- Floor for the electronics inside a drone's fuselage.
- Datum: midpoint of the front pair of fixing points; aft is positive, in mm.
- Fixing points: M3 threads in two cross frames, at 25 each side, 0 and 209 aft.
- Room: from 37 ahead to 322 aft; 120 wide at the front, 94 at the rear.
- Power board: 86 × 84, centred 50 aft, on four M3 standoffs at 76 × 74.
- Image computer: 79 × 100, centred 150 aft, on four M3 standoffs, 58 across and 86 along.
- Autopilot: 84 × 44, on a soft pad 239 aft. Two small radios sit behind it on tape.
- Both boards give off heat and need air from below.
- Everything on it weighs about 0.3 kg. A hard landing multiplies that by six, to 18 N.
- Needed: three a year.

A flat part with many holes and no tool cost suits laser cutting. Plywood, 3 mm thick, is light, cheap and doesn't conduct, so a loose lead can't short on it.

The outline is 346 mm long and 96 mm wide, narrowing to 84 mm at the rear to follow the fuselage. Rounded corners help it slide in.

Under each board is a 56 × 76 mm opening for cooling air. That leaves two side rails, each 20 mm wide. Spread over the 209 mm span, 18 N bends them with 18 × 209 / 8 = 470 N mm. Their modulus is 2 × 20 × 3² / 6 = 60 mm³, so the stress is about 8 MPa, which plywood bears easily.

Two smaller openings, 56 × 18 mm, lie near the front edge and under the autopilot. All twelve screw holes are 3.4 mm, for M3 with some play.

The part in CadQuery (millimetres):

```python
"""Avionics tray. Y runs aft, and its zero lies 45 mm aft of the brief's datum: the front fixing points are at y = -45."""

import cadquery as cq

M3_CLEAR = 3.4
TRAY_T = 3
AVIONICS_TRAY = (-76, 270, 48, 42, -75)
AVIONICS_TRAY_SCREWS = [(s * 25, y) for y in (-45, 164) for s in (1, -1)]
BOARD_Y = 5
BOARD_HOLES = [(x, y) for x in (38, -38) for y in (37, -37)]
COMPUTER_Y = 105
COMPUTER_HOLES = [(x, y) for x in (29, -29) for y in (43, -43)]  # the carrier's 86 x 58 pattern
STANDOFFS = [(x, y + BOARD_Y) for x, y in BOARD_HOLES] + [(x, y + COMPUTER_Y) for x, y in COMPUTER_HOLES]
AUTOPILOT_Y = 194


def tray_blank(tray, screws):
    start, end, front, rear, _ = tray
    return (
        cq.Workplane("XY")
        .polyline([(front, start), (front, end - 90), (rear, end), (-rear, end), (-front, end - 90), (-front, start)])
        .close()
        .extrude(TRAY_T)
        .edges("|Z")
        .edges("<Y or >Y")
        .fillet(6)
        .faces(">Z")
        .workplane(origin=(0, 0, 0))
        .pushPoints(screws)
        .hole(M3_CLEAR)
    )


def windows(points, width, length, radius):
    return (
        cq.Workplane("XY")
        .pushPoints(points)
        .rect(width, length)
        .extrude(TRAY_T)
        .edges("|Z")
        .fillet(radius)
    )


tray = (
    tray_blank(AVIONICS_TRAY, AVIONICS_TRAY_SCREWS)
    .faces(">Z")
    .workplane(origin=(0, 0, 0))
    .pushPoints(STANDOFFS)
    .hole(M3_CLEAR)
    .cut(windows([(0, BOARD_Y), (0, COMPUTER_Y)], 56, 76, 8))  # air reaches the boards from below
    .cut(windows([(0, AVIONICS_TRAY[0] + 15), (0, AUTOPILOT_Y)], 56, 18, 6))
)

result = tray
```
